Outer body of a drone rotor blade, formed over a finished core. The rotor is 1,470 mm across with two blades and turns clockwise from above.

- Core: PA6-GF30, round a brass bush 16 mm across and 13.8 mm high. It is 34 mm across and 5.8 mm thick at the bush, and thins to 2 mm toward its end, 480 mm out. The body must join it without gaps.
- Pivot: the bush's axis, 50 mm from the rotor's. Washers of 34 mm press both faces, 13.8 mm apart. The hub's block stands 23 mm inboard of the pivot, and the blade folds past it.
- Lift per blade: 135 N at 1,900 rpm, 300 N at most. Top speed 2,700 rpm; the blade, about 0.4 kg, then pulls 8.9 kN.
- Rain, dust, pesticide.
- The shop cannot lay up composites.
- 4,000 a year, interchangeable in weighed pairs.

The core is PA6-GF30, so the body is injection-moulded over it in the same nylon, which melts onto it. Together they make a solid blade, and because the core fills the middle, the new shot is only about 4 mm thick on each face near the root. A solid blade shot at once would be 13 mm thick there and prone to voids.

The eye is 42 mm across, 2 mm short of the hub's block. Across the bush, body and core leave 26 x 13.8 mm, so 8.9 kN gives about 25 MPa. From there a flat neck blends into the wing, so there is no step where pull and bending meet.

The chord peaks at 96 mm, 92 mm from the pivot, with 16° of pitch. It tapers to 22 mm and 7° at the tip, where the air arrives faster. The trailing edge is 1.2 mm thick so that it fills. The mould is gated on a small pad at the root end of the eye.

The model, in CadQuery:

```python
"""CW blade."""

import math
import cadquery as cq

CLAMP_WIDTH = 36
BLADE_PIVOT, BLADE_PIN_D, BLADE_EYE_D, BLADE_EYE, BLADE_WASHER = 50, 10, 42, 13.8, 1
BLADE_BUSH_D = 16
BLADE_GATE, SPAR_GATE, GATE_STUB = 4.4, 2.6, 0.1  # pads on the eyes, through which skin and spar are filled, and what trimming leaves on one
SPAR_STATIONS, SPAR_SKIN, SPAR_LEAST, SPAR_END = 10, 4, 2, (0.8, 0.89)  # its rear edge as a share of the chord, on the wing and at the neck
WASHER_RING = (BLADE_PIN_D + 0.4, CLAMP_WIDTH - 2, BLADE_WASHER)
ROTOR_D = 1470
BLADE_STATIONS = [(2, 18, 36, 0, 13.2, 0), (16, 18.5, 40, 0, 13.2, 0), (28, 19, 46, 4, 13.2, 0), (42, 20, 59, 10, 13, 0), (64, 22, 85, 15, 12.5, 0), (92, 25, 96, 16, 12, 0),
                  (135, 27, 96, 15, 11.5, 0), (230, 26, 83, 13, 10, 0), (350, 23, 67, 11.5, 8, -1), (480, 18, 53, 10, 6, -3),
                  (580, 13, 44, 9, 4.6, -6), (645, 7, 35, 8, 3.4, -9), (ROTOR_D / 2 - BLADE_PIVOT, -3, 22, 7, 2.4, -12)]


def sin(angle):
    return math.sin(math.radians(angle))


def cos(angle):
    return math.cos(math.radians(angle))


def turned(profile):
    """A revolve of (radius, z) corners about Z."""
    return cq.Workplane("XZ").polyline(profile).close().revolve(360, (0, 0, 0), (0, 1, 0))


def blade_point(station, along, above=0):
    """The point that lies a share of the chord behind the leading edge, and a height above the chord."""
    x, lead, chord, pitch, _, z = station
    back = (along - 0.25) * chord
    return (x, lead - along * chord * cos(pitch) - above * sin(pitch), z - back * sin(pitch) + above * cos(pitch))


def neck_share(station):
    """How far a section has filled out from the wing to the flat bar of the neck."""
    return min(max(1.6 - station[0] / 40, 0), 1)


def cambered(station, thickness, neck, front=0, rear=1):
    """A section on the camber line between two shares of the chord: four-digit NACA with a trailing edge of 1.2 mm, blended with a flat bar."""
    camber, shares = 0.004 * min(station[3], 9) * station[2], (1, 0.93, 0.8, 0.55, 0.3, 0.14, 0.05, 0.012)

    def surface(s, side):
        wing = 5 * (thickness - 0.4) * (0.2969 * s ** 0.5 - 0.126 * s - 0.3516 * s ** 2 + 0.2843 * s ** 3 - 0.1036 * s ** 4)
        bar, along = (thickness / 2 - 0.6 * s) * (1 - (2 * s - 1) ** 4) ** 0.5, front + s * (rear - front)
        return cq.Vector(*blade_point(station, along, 4 * camber * along * (1 - along) + side * (neck * bar + (1 - neck) * wing + 0.6 * s)))

    points = [*[surface(s, 1) for s in (*shares, 0)], *[surface(s, -1) for s in reversed(shares)]]
    steps = [*[1 - s ** 0.5 for s in shares], 1, *[1 + s ** 0.5 for s in reversed(shares)]]
    return cq.Wire.assembleEdges([cq.Edge.makeSpline(points, parameters=steps), cq.Edge.makeLine(points[-1], points[0])])


def blade_wing():
    return cq.Solid.makeLoft([cambered(station, station[4], neck_share(station)) for station in BLADE_STATIONS])


def spar_sections():
    def section(station):
        rear = SPAR_END[0] + neck_share(station) ** 0.5 * (SPAR_END[1] - SPAR_END[0])
        return cambered(station, max(station[4] - 2 * SPAR_SKIN, SPAR_LEAST), 1, SPAR_SKIN / station[2], rear)
    return [section(station) for station in BLADE_STATIONS[:SPAR_STATIONS]]


def spar_body(stub=0):
    r, half = BLADE_EYE_D / 2 - SPAR_SKIN, BLADE_EYE / 2 - SPAR_SKIN
    eye = (
        turned([(0, -half), (r - 0.2, -half), (r, 0), (r - 0.2, half), (0, half)])
        .edges("%CIRCLE").edges(">Z or <Z").fillet(1)
    )
    gate = (
        cq.Workplane("XY")
        .box(1 + stub, SPAR_GATE, SPAR_GATE, centered=(False, True, True))
        .translate((-r - stub, 0, 0))
    )
    return cq.Workplane(obj=cq.Solid.makeLoft(spar_sections(), True)).union(eye).union(gate)


def blade_body():
    r, half, seat = BLADE_EYE_D / 2, BLADE_EYE / 2, WASHER_RING[1] / 2
    eye = turned([(0, -half), (seat, -half), (r - 0.2, 1.2 - half), (r, 0), (r - 0.2, half - 1.2), (seat, half), (0, half)])
    gate = (
        cq.Workplane("XY")
        .box(r - seat, BLADE_GATE, BLADE_GATE, centered=(False, True, True))
        .translate((-r, 0, 0))
    )
    return cq.Workplane(obj=blade_wing()).union(eye).union(gate)


def make_ccw_blade():
    """With its spar it is solid; moulded in two shots, it has no voids. Blades are weighed, and fitted in pairs whose moments match."""
    bush = cq.Workplane("XY").circle(BLADE_BUSH_D / 2).extrude(BLADE_EYE / 2, both=True)
    return blade_body().cut(bush).cut(spar_body(GATE_STUB))


result = make_ccw_blade().mirror("XZ")
```
